- Top of a six-rotor drone's centre; an equal-duty plate lies 30 mm below. Datum: plate centre, x forward.
- Two fixed arms along y: clamp screws M2.5 at x ±15, y ±34, ±70, ±97. Each clamp has a key 11.7 x 4.7 mm, 1.5 high, at x 0.
- Four folding arms at 30, 150, 210 and 330 degrees: M4 pivots at radius 38.
- Their locks: 7 mm stems rise at (±88.6, ±28.6), with M2.5 screws 8 mm to each side along the arm.
- A ring on top, open 51 x 54 mm in the middle; fuses below are reached through it.
- Deck posts, M2.5, at (±25, ±40); a cable mount, M2.5, at (-88, 0).
- The telemetry radio's lead passes at the front, near x 76, through a window lined with rubber edging, 0.8 mm thick, for a 2 mm panel.
- Each rotor lifts 22 N at radius 405: 152 N up at each lock, 130 N down at each pivot, shared by both plates.
- Dry outdoor use; 300 a year.

The plate is a flat pattern of holes that have to agree with ten or more neighbours, so one laser cut makes them all in one setting. I use 2 mm 7075-T6, deburred and anodised; its strength suits screw holes close to an edge.

The outline, about 201 x 210 mm, runs just outside the outermost screws. Beside the outer lock screw, 3 mm of metal is left to the edge. M2.5 holes are 2.7 mm, pivots 4.2 mm and lock stems 8 mm, so a stem never rubs. Slots of 12 x 5 mm take the clamps' keys with 0.3 mm of play, and carry side loads that would otherwise lean on the screws.

The middle opening follows the ring's. Windows between the load paths save mass, and the front one passes the radio's lead. Most outline and window corners have a 1.6 mm radius. Six 5 mm holes at radius 56 and a few at the rim are spare.

CAD program (build123d, mm):

```python
"""Upper plate."""

import math
from build123d import *

M25, M3, M4 = 2.5, 3, 4
CLEAR = {M25: 2.7, M3: 3.4, M4: 4.2}
FOLDS = {30: 1, 150: -1, 210: 1, 330: -1}  # the way each folding arm swings
LEG_Y = 97
PLATE_T = 2
CORNER_R = 1.6
PLATE_PROW = [(95, 25), (101, 32), (81.5, 66)]
UPPER_RIM = [*PLATE_PROW, (33, 94), (29, 101), (22, 105)]
SIDE_WINDOW = [(33, 78.5), (27.5, 76), (27.5, 62.5), (39, 55.5), (50.5, 61.5), (51, 67.5), (48, 70.5), (42, 71.5)]
END_WINDOW = [(80, 4), (81.5, 6), (81.5, 10), (78, 13.5), (67.5, 8.5), (65, 3)]
ARM_WINDOW = [(76.5, 4), (74, 8), (70.5, 7.5), (65.5, 3), (60, 3)]
UPPER_EYE = [(25.5, 15), (11, 27)]
SPARE_R, SPARE_D, RIM_HOLES, PROW_HOLE_X = 56, 5, (24, 91), 88
KEY_L = 12
KEY_W = 5
CLAMP_YS = [34, 70, LEG_Y]
CLAMP_SCREW_X = 15
PIVOT_R = 38
JAW_R = 91
JAW_BACK = 19.5
JAW_SCREW = 8
LEVER_HOLE = 8
POSTS = [(x, y) for x in (-25, 25) for y in (-40, 40)]


def polar(r, angle):
    return r * math.cos(math.radians(angle)), r * math.sin(math.radians(angle))


def halved(half):
    """An outline from its +y half, given from +x to -x."""
    return [*half, *[(x, -y) for x, y in reversed(half)]]


def quartered(quarter):
    return halved([*quarter, *[(-x, y) for x, y in reversed(quarter)]])


def outline(points, radius=0):
    with BuildSketch() as sketch:
        with BuildLine():
            clockwise = sum(a[0] * b[1] - b[0] * a[1] for a, b in zip(points, [*points[1:], points[0]])) < 0
            Polyline(*(points[::-1] if clockwise else points), close=True)
        make_face()
        if radius:
            fillet(sketch.vertices(), radius)
    return sketch.sketch


def jaw_spots(along):
    """Where the locks' screws and stems pass the plates."""
    return [tuple((Rot(0, 0, a) * Pos(JAW_R + u, -way * JAW_BACK)).position)[:2] for a, way in FOLDS.items() for u in along]


PIVOTS = [polar(PIVOT_R, a) for a in FOLDS]
CLAMP_SCREWS = [(x, side * y) for side in (1, -1) for y in CLAMP_YS for x in (-CLAMP_SCREW_X, CLAMP_SCREW_X)]
JAW_SCREWS = jaw_spots((-JAW_SCREW, JAW_SCREW))
LOCKS = jaw_spots((0,))


def centre_plate(rim, key_ys):
    """What both centre plates share: windows, clamp slots and screw holes."""
    with BuildSketch() as sketch:
        add(outline(quartered(rim), CORNER_R))
        for sx, sy in ((1, 1), (-1, 1), (-1, -1), (1, -1)):
            add(outline([(sx * x, sy * y) for x, y in SIDE_WINDOW], CORNER_R), mode=Mode.SUBTRACT)
        for angle in (0, 180):
            add(Rot(0, 0, angle) * outline(halved(END_WINDOW), CORNER_R), mode=Mode.SUBTRACT)
        for angle in FOLDS:
            add(Rot(0, 0, angle) * outline(halved(ARM_WINDOW), CORNER_R), mode=Mode.SUBTRACT)
        with Locations(*[(0, side * y) for y in key_ys for side in (1, -1)]):
            SlotOverall(KEY_L, KEY_W, mode=Mode.SUBTRACT)
        for spots, d in ((CLAMP_SCREWS + JAW_SCREWS, CLEAR[M25]), (PIVOTS, CLEAR[M4]), (LOCKS, LEVER_HOLE)):
            with Locations(*spots):
                Circle(d / 2, mode=Mode.SUBTRACT)
    return sketch.sketch


with BuildPart() as plate:
    extrude(centre_plate(UPPER_RIM, CLAMP_YS), PLATE_T)
    extrude(outline(quartered(UPPER_EYE), CORNER_R), PLATE_T, mode=Mode.SUBTRACT)
    with PolarLocations(SPARE_R, 6):
        Hole(SPARE_D / 2)
    with Locations(*POSTS, *quartered([RIM_HOLES]), (PROW_HOLE_X, 0), (-PROW_HOLE_X, 0)):
        Hole(CLEAR[M25] / 2)

result = plate.part
```
